Before liquid epoxy is poured into the upright cable outlet of a surge arrester, something must close the outlet's bore, hold four leads apart and keep the resin out of the sand below. Measured from the outlet's end, the bore is 12.5 mm wide and opens to 12.7 mm at 12 mm depth, where the resin must stop, and to 12.8 mm at 15 mm, beyond which it flares. The leads are 4 mm over their PVC insulation and stand a quarter turn apart, 3.4 mm from the axis; the part is slid down over them by hand, stays in place for good at -40 to +65 C, and 50,000 are needed a year.

It only has to hold back 12 mm of liquid resin, but it must seal on five round surfaces at once and tolerate their variation. A soft rubber disc does that by squeeze alone; EPDM keeps its spring over this temperature range.

The disc is 13 mm across, about 0.3 mm over the bore, and 3 mm thick, so it fits between the resin's depth and the flare. Four 3.8 mm holes grip the 4 mm leads.

Their centres, 3.4 mm from the axis, leave 0.8 mm between neighbouring leads and about as much to the bore, so the resin can flow round each one. The rubber between holes is 1 mm wide.

Both outer edges have a 0.4 mm chamfer. It starts the disc in the bore, and the disc can go in either way up. Compression moulding suits so plain a shape.

CAD program (CadQuery, mm):

```python
"""Potting dam. Grips the bore, spaces the leads and keeps the resin out of the sand; drawn at its free size, its top on z = 0."""

import cadquery as cq

EDGE_R = 0.4
DAM_D = 13
DAM_T = 3
DAM_HOLE = 3.8
LEAD_OFF = 3.4
LEAD_SPOTS = [(-LEAD_OFF, 0), (0, LEAD_OFF), (LEAD_OFF, 0), (0, -LEAD_OFF)]  # L1, L2, L3, neutral

dam = (
    cq.Workplane("XY")
    .circle(DAM_D / 2)
    .extrude(-DAM_T)
    .edges("%CIRCLE")
    .chamfer(EDGE_R)
    .cut(cq.Workplane("XY").pushPoints(LEAD_SPOTS).circle(DAM_HOLE / 2).extrude(-DAM_T))
)

result = dam
```
